One end of a microscope's focus shaft needs a bearing where it leaves the base on the right. All distances are measured outward along the shaft from the middle of the base.

- The shaft is steel, 6.56 mm in diameter, and turned by hand. Its pinion's teeth end at 5 mm.
- A focus block inside has a reamed 14 mm bore that ends at 45 mm. An M5 set screw enters it from below at 34 mm.
- The base's wall has a 17 mm hole round the shaft. The wall leans, and its outside reaches 55.5 mm at most near the knob.
- The knob's hub turns with the shaft, and its inner face lies at 69 mm. The hub limits the shaft's end play against this part.
- The knob's rim, 66 mm across, begins at 63.2 mm. Splashes should not reach the hole in the wall.
- A hand may lean on the knob with 25 N at 84 mm.
- 5 to 40 °C, 70% ethanol; 2,000 a year.

Bearing, spacer and splash guard share one axis, so I turn them as one piece from 6061 aluminium and ream the bore. Anodising protects the outside. The shaft turns slowly, by hand, so a plain bearing will do.

The 13.98 mm barrel sits in the block from 24 to 45 mm. These 21 mm hold it straight and give the set screw at 34 mm a full surface. It passes the 17 mm hole with 1.5 mm all round, so the leaning wall does not steer it.

The bore is 6.6 mm, 0.04 mm over the shaft, and 44.9 mm long. The end at 68.9 mm leaves 0.1 mm to the hub.

A hand on the knob bends the barrel with at most 25 N x (84 - 45) mm = 975 N mm. Its section modulus is 255 mm³, so the stress is only 4 MPa.

A flange of 68 mm, from 56 to 61 mm, shields the hole. It clears the wall by 0.5 mm and the knob by 2.2 mm.

CAD program (OpenSCAD, mm):

```openscad
// Focus collar.

$fn = 180;

RING_Y = 56.5;
WAVE_Y = 62;
HUB_Y = 69;
BLOCK_BORE = 14;

SLEEVE_R = BLOCK_BORE / 2 - 0.01;
SLEEVE_END = HUB_Y - 0.1;
JOURNAL_D = 6.6;
COLLAR_START = 24;
COLLAR_R = 34;
CHAMFER = 0.5;

r = JOURNAL_D / 2;

rotate_extrude()
    polygon([
        [r, COLLAR_START],
        [SLEEVE_R - CHAMFER, COLLAR_START],
        [SLEEVE_R, COLLAR_START + CHAMFER],
        [SLEEVE_R, RING_Y - 0.5],
        [COLLAR_R - CHAMFER, RING_Y - 0.5],
        [COLLAR_R, RING_Y - 0.5 + CHAMFER],
        [COLLAR_R, WAVE_Y - 1 - CHAMFER],
        [COLLAR_R - CHAMFER, WAVE_Y - 1],
        [7, WAVE_Y - 1],
        [7, SLEEVE_END],
        [r, SLEEVE_END]
    ]);
```
